This body holds the stator of a servo motor and must shed about 320 W into still air at 40 °C, with the winding kept below 155 °C. Measured from its rear face at z = 0, a steel core 190.1 mm across (+0.125/0) and 150 mm long ends at z = 190, carries 108 N m, and has a 5 mm key at the bottom that reaches a radius of 96.5 mm; end pieces meet the body at z = 0 and z = 272, with 195.94 mm spigots 10 and 12 mm long, O-rings, eight M8 screws each on a 220 mm circle, 15 degrees either side of the diagonals, and a 5 mm dowel on a 210 mm circle, at 225 degrees behind and 45 in front. The whole must stay within 270 mm square, and 400 are needed a year.

Heat decides the section. A smooth body would have about 0.25 m² and run 128 K above the air at 10 W/m²K. Ten valleys a face, 15.5 mm deep, raise that to about 0.55 m² and bring the rise to 58 K. Fins 4 mm thick over 272 mm allow no draft, so I extrude the section in 6063-T6, with the key's groove in it.

The raw bore is 187 mm. Boring to 190 mm from the rear, 190 mm deep, leaves a 1.5 mm step that stops the core. With limits of 0/-0.046 the core sits 0.10 to 0.27 mm tight. Heating by 100 K opens the bore by 0.44 mm, enough to pass over it. In hot running the least fit opens, so the core needs retaining compound too.

Both mouths are 196 mm with a chamfer for the O-rings, and leave 6 mm of wall under the valleys. The M8 threads are 18 mm deep, in the solid between bore and fins.

The model, in build123d:

```python
"""Finned housing. Origin: the middle of the rear face."""

import math
from build123d import *

LEAD_IN = 0.8
PITCH = {3: 0.5, 4: 0.7, 5: 0.8, 6: 1, 8: 1.25}
TAP_DRILL = {3: 2.5, 4: 3.3, 5: 4.2, 6: 5, 8: 6.8}
RUNOUT = 3
SCREW = 8
SCREW_CIRCLE = 220
SCREW_SPREAD = 15
SCREW_THREAD = 18
SPIGOT_D, FRONT_SPIGOT_L, REAR_SPIGOT_L = 196, 12, 10
DOWEL_D = 5
DOWEL_CIRCLE = 210
DOWEL_DEPTH = 7
HOUSING_L, HOUSING_W, FACE_W, BARREL_D = 272, 239, 140, 225
FINS, FIN_PITCH, FIN_T, OUTER_FIN_T, FIN_H = 9, 12.7, 4, 10, 15.5
FIN_ROOT_R, FIN_TIP_R, VALLEY_R = 2.5, 1, 4
RAW_BORE, STATOR_SEAT_L = 187, 190
STATOR_KEYWAY_W, STATOR_KEYWAY_R = 5.5, 97.1
CORE_D = 190
DOWN = (Align.CENTER, Align.CENTER, Align.MAX)


def polar(radius, angle):
    return radius * math.cos(math.radians(angle)), radius * math.sin(math.radians(angle))


def circle_of(diameter, count, start=0):
    return [polar(diameter / 2, start + 360 * k / count) for k in range(count)]


SCREWS = [polar(SCREW_CIRCLE / 2, 45 + 90 * k + side * SCREW_SPREAD) for k in range(4) for side in (-1, 1)]
FRONT_DOWEL, REAR_DOWEL = circle_of(DOWEL_CIRCLE, 2, 45)


def bore(diameter, depth):
    """A hole that goes down from each current location."""
    Cylinder(diameter / 2, depth, align=DOWN, mode=Mode.SUBTRACT)


def drill_depth(size, thread, runout=RUNOUT):
    return thread + runout * PITCH[size]


def tapped(size, thread, runout=RUNOUT):
    bore(size, thread)
    bore(TAP_DRILL[size], drill_depth(size, thread, runout))


def facing_back(z):
    """The plane at z whose normal is -z; spots on it are given through mirrored()."""
    return Plane((0, 0, z), x_dir=(-1, 0, 0), z_dir=(0, 0, -1))


def mirrored(spots):
    return [(-x, y) for x, y in spots]


def half_section(points, rounded=(), radius=0):
    """The (r, z) outline of a turned shape, with the listed corners rounded."""
    with BuildSketch() as section:
        Polygon(*points, align=None)
        if rounded:
            fillet([v for v in section.vertices() if any(math.dist((v.X, v.Y), points[k]) < 1e-6 for k in rounded)], radius)
    return Plane.XZ * section.sketch


def cross_outline(across, tip_radius):
    """The barrel with a flat-topped block on each of its four sides."""
    with BuildSketch() as outline:
        Circle(BARREL_D / 2)
        Rectangle(across, across, mode=Mode.INTERSECT)
        Rectangle(across, FACE_W)
        Rectangle(FACE_W, across)
        tips = outline.vertices().filter_by(lambda v: abs(min(abs(v.X), abs(v.Y)) - FACE_W / 2) < 1e-6 and abs(max(abs(v.X), abs(v.Y)) - across / 2) < 1e-6)
        fillet(tips, tip_radius)
        fillet(outline.vertices().filter_by(lambda v: abs(math.hypot(v.X, v.Y) - BARREL_D / 2) < 1e-6 and abs(min(abs(v.X), abs(v.Y)) - FACE_W / 2) < 1e-6), VALLEY_R)
    return outline.sketch


def housing_section():
    """The extruded section."""
    tip, block = HOUSING_W / 2, cross_outline(HOUSING_W, FIN_TIP_R)
    fins = [(k - (FINS - 1) / 2) * FIN_PITCH for k in range(FINS)]
    starts = [OUTER_FIN_T - FACE_W / 2] + [y + FIN_T / 2 for y in fins]
    ends = [y - FIN_T / 2 for y in fins] + [FACE_W / 2 - OUTER_FIN_T]
    with BuildSketch() as section:
        add(block)
        for start, end in zip(starts, ends):
            with PolarLocations(tip, 4), Locations((0, (start + end) / 2)):
                RectangleRounded(2 * FIN_H, end - start, FIN_ROOT_R, mode=Mode.SUBTRACT)
        fillet(section.vertices().filter_by(lambda v: abs(max(abs(v.X), abs(v.Y)) - tip) < 1e-6 and min(abs(v.X), abs(v.Y)) < ends[-1] + 1e-6), FIN_TIP_R)
        Circle(RAW_BORE / 2, mode=Mode.SUBTRACT)
        with Locations((0, -RAW_BORE / 2)):
            RectangleRounded(STATOR_KEYWAY_W, 2 * STATOR_KEYWAY_R - RAW_BORE, 0.4, mode=Mode.SUBTRACT)
    return section.sketch


def housing_mouth(face, way, spigot):
    """The (r, z) points of the seat for a spigot, with a lead-in for its O-ring, from the end face inward."""
    r = SPIGOT_D / 2
    return [(r + LEAD_IN, face), (r, face + way * 2), (r, face + way * (spigot + 1))]


rear, front, seat = housing_mouth(0, 1, REAR_SPIGOT_L), housing_mouth(HOUSING_L, -1, FRONT_SPIGOT_L), CORE_D / 2
with BuildPart() as housing:
    extrude(housing_section(), HOUSING_L)
    revolve(half_section([(0, 0), *rear, (seat + LEAD_IN, rear[-1][1]), (seat, rear[-1][1] + 2), (seat, STATOR_SEAT_L), (0, STATOR_SEAT_L)]), Axis.Z, mode=Mode.SUBTRACT)
    revolve(half_section([(0, HOUSING_L), *front, (0, front[-1][1])]), Axis.Z, mode=Mode.SUBTRACT)
    for face, dowel in ((Plane.XY.offset(HOUSING_L), [FRONT_DOWEL]), (facing_back(0), mirrored([REAR_DOWEL]))):
        with Locations(face):
            with Locations(SCREWS):
                tapped(SCREW, SCREW_THREAD)
            with Locations(dowel):
                bore(DOWEL_D, DOWEL_DEPTH)

result = housing.part
```
